- Left ear of a cartoon-like robot head. It houses a loudspeaker, and holds the head's front and rear shells to the bracket inside.
- Datum: centre of the head on the ears' axis; x outward, y ahead, z up, in mm.
- Head's side: x 109 at the axis, 98 at y -70, about 102 at y 65. The shells are 3 thick and meet at y 0.
- Bracket: outer face at x 80, M4 threads at (y, z) = (-11, -56) and (11, 56). The shells have 11.4 holes there, and 6.4 holes at (-11, 56) and (11, -56).
- Loudspeaker: 40 across, 5.5 deep, facing out at (14, 6). Its lead leaves the head at (14, -24).
- Load: its share of a 20 N push on the head.
- Hands, wiping, indoor air.
- 50 a year.

Pins, a loudspeaker seat, a grille and a sculpted outside in one piece would need a complicated mould. Sintered PA12 makes them at 50 a year without one.

- Two 11 mm pins pass through the shells to the bracket, one in each half. Their M4 screws sit deep inside, on 4 mm of nylon, so short screws clamp the ear straight to the bracket. Two 6 mm pegs, one in each half, keep the shells from turning about their pins.
- The back follows the head with 0.2 mm to spare.
- The round body is 100 mm across, hollow behind a 2 mm wall, and reaches x = 126. A ring inside is the loudspeaker's seat. The grille has 17 holes of 4 mm in three arcs: nine open wholly inside the ring and two partly, and the other six lie over the ring or beyond it.
- A rim surrounds the front. Behind, a wing of three feathers sweeps back to y = -96 and stands 11 mm proud of the head. A web 7 mm proud joins the feathers, so that a hand can't bend one alone.

The model, in build123d:

```python
"""Left ear. It is the right ear, mirrored at the end, so outward is -x in the result."""

import math
from bisect import bisect
from functools import cache
from itertools import accumulate
from build123d import *

TRIM = 2  # sintered nylon trim
BOND = 0.1  # half the gap between ear and head
HEAD = [(-139.4, -7, 7, -7, 7, 2.1), (-138.5, -19, 19, -19, 19, 2.2), (-134, -41, 41, -40, 42, 2.3), (-122, -65, 65, -64, 68, 2.5),
        (-100, -85, 85, -88, 90, 2.7), (-70, -98, 98, -104, 101, 2.9),
        (-35, -106, 106, -115, 104, 3.1), (0, -109, 109, -121.5, 106.5, 3.2), (35, -106.5, 106.5, -119, 102, 3.2), (65, -102.5, 102.5, -116, 91, 3.2),
        (86, -97, 97, -112, 73, 3.2), (98, -86, 86, -101, 52, 3.2), (105, -60, 60, -78, 28, 3), (107.6, -30, 30, -51, 6, 2.7),
        (108, -10, 10, -32, -12, 2.3)]  # back to front
JAW, JAW_SLOPE, JAW_DRAFT = (107, -81), 37, 5  # the facets under the ears begin at this x and z
EAR_R, EAR_X, RIM_R, RIM_X = 50, 126, 64, 118
RIM_BACK, RIM_HOLE, RIM_HOLE_AT = -19, 5, (112, -57)  # the rim's ends, and x, z of the hole in the lower one
WING = [(2, 63), (-96, 66), (-86, 50), (-52, 48), (-52, 45), (-83, 45), (-74, 31), (-50, 30), (-50, 27), (-71, 26), (-62, 14), (-30, 4), (2, 4)]
WING_WEB = [(-40, 58), (-90.5, 58), (-66, 18), (-40, 18)]  # joins the feathers
EAR_SCOOP = (-48, -42)
GRILLE_AT = (14, 6)
GRILLE_ARCS = [(67, 6, 21, 40), (76, 6, 22, 36), (85, 5, 26, 26)]  # round the scoop: radius, holes, first angle, sweep
EAR_SCREWS = [(-11, -56), (11, 56)]  # the lower one pins the rear shell, the upper one the front shell
EAR_PEGS, EAR_PEG_D = [(y, -z) for y, z in EAR_SCREWS], 6  # a second pin in each half
CLEAR = {3: 3.4, 4: 4.5, 5: 5.5, 6: 6.6, 8: 9}  # clearance holes
CHEEK_X = 80


def sin(angle):
    return math.sin(math.radians(angle))


def cos(angle):
    return math.cos(math.radians(angle))


def tan(angle):
    return math.tan(math.radians(angle))


def least(values, blend):
    """The least of the values, with the corner between them rounded."""
    low = min(values)
    return low - blend * math.log(sum(math.exp((low - v) / blend) for v in values))


def even(rows, step):
    """Rows at even steps, on curves that pass through the given ones and never overshoot them."""
    steps = [math.hypot(b[0] - a[0], max(abs(v - u) for u, v in zip(a[1:5], b[1:5]))) for a, b in zip(rows, rows[1:])]
    rates = [[(v - u) / h for u, v in zip(a, b)] for a, b, h in zip(rows, rows[1:], steps)]
    slopes = [rates[0], *([2 * p * q / (p + q) if p * q > 0 else 0 for p, q in zip(a, b)] for a, b in zip(rates, rates[1:])), rates[-1]]
    ends, count, out = [0, *accumulate(steps)], round(sum(steps) / step), []
    for s in (ends[-1] * i / count for i in range(count + 1)):
        k = min(bisect(ends, s), len(steps)) - 1
        t, h = (s - ends[k]) / steps[k], steps[k]
        out.append([(1 + 2 * t) * (1 - t) ** 2 * a + t * (1 - t) ** 2 * h * p + t * t * (3 - 2 * t) * b + t * t * (t - 1) * h * q
                    for a, b, p, q in zip(rows[k], rows[k + 1], slopes[k], slopes[k + 1])])
    return out


def ring(row, count, mid=None, sculpt=None):
    """Evenly spaced points round one section. mid: its widest line; sculpt moves each point, for scoops and ribs."""
    z, x0, x1, y0, y1, n = row
    mid, fine = (y0 + y1) / 2 if mid is None else mid, []
    for k in range(721):
        c, s = cos(90 + k / 2), sin(90 + k / 2)
        reach = (abs(c) ** n + abs(s) ** n) ** (-1 / n)
        x, y = (x0 + x1) / 2 + (x1 - x0) / 2 * c * reach, mid + (y1 - mid if s > 0 else mid - y0) * s * reach
        fine.append(sculpt(x, y, z) if sculpt else (x, y))
    run = [0, *accumulate(math.dist(a, b) for a, b in zip(fine, fine[1:]))]
    spots = [(bisect(run, s := run[-1] * (k + 0.5) / count) - 1, s) for k in range(count)]
    return [Vector(*(a + (b - a) * (s - run[i]) / (run[i + 1] - run[i]) for a, b in zip(fine[i], fine[i + 1])), z) for i, s in spots]


def body(rows, inset=0, mid=None, sculpt=None, step=14, count=32, at=Plane.XY, start=0):
    """A smooth solid through rows along the z of `at`. With inset: the room inside a wall of that thickness. start: each section's first point."""
    rings = [(points := ring(row, count, mid, sculpt))[start:] + points[:start] for row in even(rows, step)]
    last, sections = len(rings) - 1, []
    for i, points in enumerate(rings):
        below, above = rings[max(i - 1, 0)], rings[min(i + 1, last)]
        points = [p - (points[(j + 1) % count] - points[j - 1]).cross(above[j] - below[j]).normalized() * inset for j, p in enumerate(points)]
        if i in (0, last):
            level = sum(p.Z for p in points) / count
            points = [Vector(p.X, p.Y, level) for p in points]
        sections.append(Wire(Edge.make_spline([at.from_local_coords(p) for p in points], periodic=True, parameters=list(range(count + 1)))))
    return Solid.make_loft(sections)


FORWARD = Plane((0, 0, 0), x_dir=(-1, 0, 0), z_dir=(0, 1, 0))  # sections across y, their depth upward


def jaw_facets(x, z, y):
    return x, -least([-z, (JAW[0] - abs(x)) * tan(JAW_SLOPE) - JAW[1] - abs(y) * tan(JAW_DRAFT)], 2)


@cache
def head_body(inset=0, sculpt=jaw_facets):
    return body(HEAD, inset, sculpt=sculpt, step=10, count=52, at=FORWARD)


def facing(way, at=(0, 0, 0)):
    """A plane through a point that faces that way, with its x level."""
    way = Vector(way).normalized()
    return Plane(at, x_dir=(1, 0, 0) if abs(way.Z) > 0.999 else Vector(0, 0, 1).cross(way), z_dir=way)


def drill(plane, d, depth=8):
    """A hole square to a shell, from outside."""
    add(Solid.make_cylinder(d / 2, depth + 3, plane.offset(-depth)), mode=Mode.SUBTRACT)


BEHIND = (0, -1, 0)
SPEAKER_X, EAR_SCREW_SEAT = EAR_X - TRIM - 1, CHEEK_X + 4


@cache
def make_right_ear():
    base, low = Plane.YZ.offset(60), (Align.CENTER, Align.CENTER, Align.MIN)
    scoop = Plane.YZ.offset(114).shift_origin((114, *EAR_SCOOP))
    with BuildPart() as room:
        with Locations(base):
            Cylinder(EAR_R - TRIM, EAR_X - TRIM - 60, align=low)
        with Locations(scoop.offset(-TRIM)):
            Cone(31, 58, 15, align=low, mode=Mode.SUBTRACT)
    with BuildPart() as web:
        with BuildSketch(base):
            Polygon(*WING_WEB, align=None)
        extrude(amount=80, dir=(1, 0, 0))
        add(head_body(-7), mode=Mode.INTERSECT)
    with BuildPart() as ear:
        with BuildSketch(base):  # the wing, with its three feathers
            Polygon(*WING, align=None)
        extrude(amount=80, dir=(1, 0, 0))
        add(head_body(-11), mode=Mode.INTERSECT)
        add(web.part)
        with BuildSketch(base):  # the rim round the front
            Circle(RIM_R)
            split(bisect_by=Plane.YZ.offset(RIM_BACK))
        extrude(amount=RIM_X - 60)
        with Locations(base):
            Cylinder(EAR_R, EAR_X - 60, align=low)
        fillet(ear.faces().sort_by(Axis.X)[-1].edges(), 3)
        with Locations(scoop):
            Cone(30, 53.4, 13, align=low, mode=Mode.SUBTRACT)
        add([room.part, head_body(-2 * BOND)], mode=Mode.SUBTRACT)
        with BuildSketch(Plane.YZ.offset(SPEAKER_X)):  # the loudspeaker's seat
            with Locations(GRILLE_AT):
                Circle(21.5)
                Circle(18, mode=Mode.SUBTRACT)
        extrude(amount=1.5)
        with BuildSketch(Plane.YZ.offset(EAR_X - TRIM)):  # the grille
            for radius, count, first, sweep in GRILLE_ARCS:
                with Locations(EAR_SCOOP), PolarLocations(radius, count, first, sweep, endpoint=True):
                    Circle(2)
        extrude(amount=5, mode=Mode.SUBTRACT)
        with Locations(*(Plane.YZ.offset(CHEEK_X).shift_origin((CHEEK_X, y, z)) for y, z in EAR_SCREWS)):  # pins that pass through the head to its bracket
            Cylinder(5.5, RIM_X - CHEEK_X - 1, align=low)
            Cylinder(CLEAR[4] / 2, 20, mode=Mode.SUBTRACT)
        with Locations(*(Plane.YZ.offset(EAR_SCREW_SEAT).shift_origin((EAR_SCREW_SEAT, y, z)) for y, z in EAR_SCREWS)):
            Cylinder(3.75, 50, align=low, mode=Mode.SUBTRACT)
        with Locations(*(Plane.YZ.offset(96).shift_origin((96, y, z)) for y, z in EAR_PEGS)):
            Cylinder(EAR_PEG_D / 2, RIM_X - 97, align=low)
        drill(facing(BEHIND, (RIM_HOLE_AT[0], RIM_BACK, RIM_HOLE_AT[1])), RIM_HOLE, 3)
    return ear.part


result = mirror(make_right_ear(), Plane.YZ)
```
